Cover for the left half of a robot's neck. It hides the head's tilt drive and turns with the neck. Datum: the turning axis (x rearward, y sideways) and the top of the fixed collar below (z).
- Splits from the right half at y = 0.
- Fixing: a plate at y = -25 with M3 threads at (x, z) = (-25, 66) and (22, 22), screwed from outside.
- Inside: gears reach 65 mm from the axis.
- Outside: stay within 72 mm of the axis, where the head's soft lip passes.
- Below: a fixed dust lip, 132 mm across and 5 mm high, stands inside the foot; no rubbing.
- A 10 mm tilt shaft comes out at x 28, z 60.
- The head's cable leaves through the top, 6 mm behind the axis, and flexes as the head tilts 45°.
- Visible, within reach of hands. 200 a year.

Gears at 65 mm and a lip beyond 72 mm leave 7 mm for wall and clearances. The shell is 140 mm across outside with a 2.5 mm wall, so the inside is at 67.5 mm: about 2 mm clear of the gears and more than 1 mm clear of the dust lip.

A thin wall with long screw tubes, in view, calls for injection-moulded ABS. The shell is half a drum with a rounded top, and leaves its mould sideways.

The fixing plate lies far inside, so two tubes run in from the outer wall. Each ends in a 2.5 mm floor with a 3.4 mm hole and is 7 mm wide inside, enough for an M3 head and its key. The tubes taper by 0.7° to release.

The foot stands 0.6 mm above the collar at the split and, with 0.7° of draft, about 1.5 mm at the side. The halves leave 0.3 mm between them. The shaft gets a 12 mm hole. Half of a 28 mm opening in the top gives the cable room to swing.

CAD program (FreeCAD, mm):

```python
"""Left neck shell. The origin is the robot's: the turning axis stands at x = 22, the collar's top at z = 1190."""

import math
import FreeCAD as App
import Part
from FreeCAD import Vector

PAN_X = 22
COLLAR_TOP = 1190
NECK_D = 140
NECK_TOP = 1290
NECK_DOME = 30
HEAD_WALL = 2.5
DRAFT = 0.7
PLATE = 4
CLEARANCE = {3: 3.4, 4: 4.5, 5: 5.5, 6: 6.6, 8: 9}
YOKE = (52, 42, 18)
TILT_X = 50
TILT_Z = 1250
TILT_D = 10
NECK_BOLTS = ((-3, 1256), (44, 1212))
NECK_HOLE_X, NECK_HOLE_D = PAN_X + 6, 28

CHEEK_Y = YOKE[1] / 2 + PLATE
NECK_GAP, NECK_FOOT = 0.3, COLLAR_TOP + 0.6
OUTWARD = Vector(0, -1, 0)


def drafted(d, length, base):
    """A boss or bore from base that widens outward, along -y."""
    return Part.makeCone(d / 2, d / 2 + length * math.tan(math.radians(DRAFT)), length, base, OUTWARD)


def neck_drum(depth=0, low=COLLAR_TOP):
    r, top = NECK_D / 2 - depth, NECK_TOP - depth
    dome = NECK_DOME - depth
    turn = math.pi / 2 - math.atan2(6, r)  # from the upright wall to the sloping top
    centre_z = top - 5 - dome * math.tan(turn / 2)

    def on_dome(angle):
        return Vector(PAN_X + r - dome + dome * math.cos(angle), 0, centre_z + dome * math.sin(angle))

    foot, corner = Vector(PAN_X, 0, low), Vector(PAN_X + r, 0, low)
    start, middle, end = on_dome(0), on_dome(turn / 2), on_dome(turn)
    peak = Vector(PAN_X, 0, top + 1)
    profile = Part.Wire([
        Part.LineSegment(foot, corner).toShape(),
        Part.LineSegment(corner, start).toShape(),
        Part.Arc(start, middle, end).toShape(),
        Part.LineSegment(end, peak).toShape(),
        Part.LineSegment(peak, foot).toShape(),
    ])
    return Part.Face(profile).revolve(Vector(PAN_X, 0, 0), Vector(0, 0, 1), 360)


def make_left_neck_shell():
    # screw tubes to the fixing plate
    tubes = [drafted(10.5, 60, Vector(x, -CHEEK_Y, z)) for x, z in NECK_BOLTS]
    room = neck_drum(HEAD_WALL, COLLAR_TOP - 1).cut(tubes)
    shell = neck_drum().cut(room)

    # the left half, above the sloping foot
    slope = math.tan(math.radians(DRAFT))
    inner, outer = -NECK_GAP / 2, -NECK_D
    left, high = PAN_X - NECK_D, NECK_TOP + 20
    side = Part.makePolygon([
        Vector(left, inner, NECK_FOOT - inner * slope),
        Vector(left, outer, NECK_FOOT - outer * slope),
        Vector(left, outer, high),
        Vector(left, inner, high),
        Vector(left, inner, NECK_FOOT - inner * slope),
    ])
    shell = shell.common(Part.Face(side).extrude(Vector(2 * NECK_D, 0, 0)))

    holes = []
    for x, z in NECK_BOLTS:
        holes.append(Part.makeCylinder(CLEARANCE[3] / 2, NECK_D, Vector(x, 0, z), OUTWARD))
        holes.append(drafted(7, 60, Vector(x, -CHEEK_Y - HEAD_WALL, z)))
    holes.append(Part.makeCylinder(TILT_D / 2 + 1, NECK_D, Vector(TILT_X, 0, TILT_Z), OUTWARD))
    # the head's cable
    holes.append(Part.makeCylinder(NECK_HOLE_D / 2, 20, Vector(NECK_HOLE_X, 0, NECK_TOP - 10)))
    for hole in holes:
        shell = shell.cut(hole)
    return shell.removeSplitter()


result = make_left_neck_shell()
Part.show(result)
```
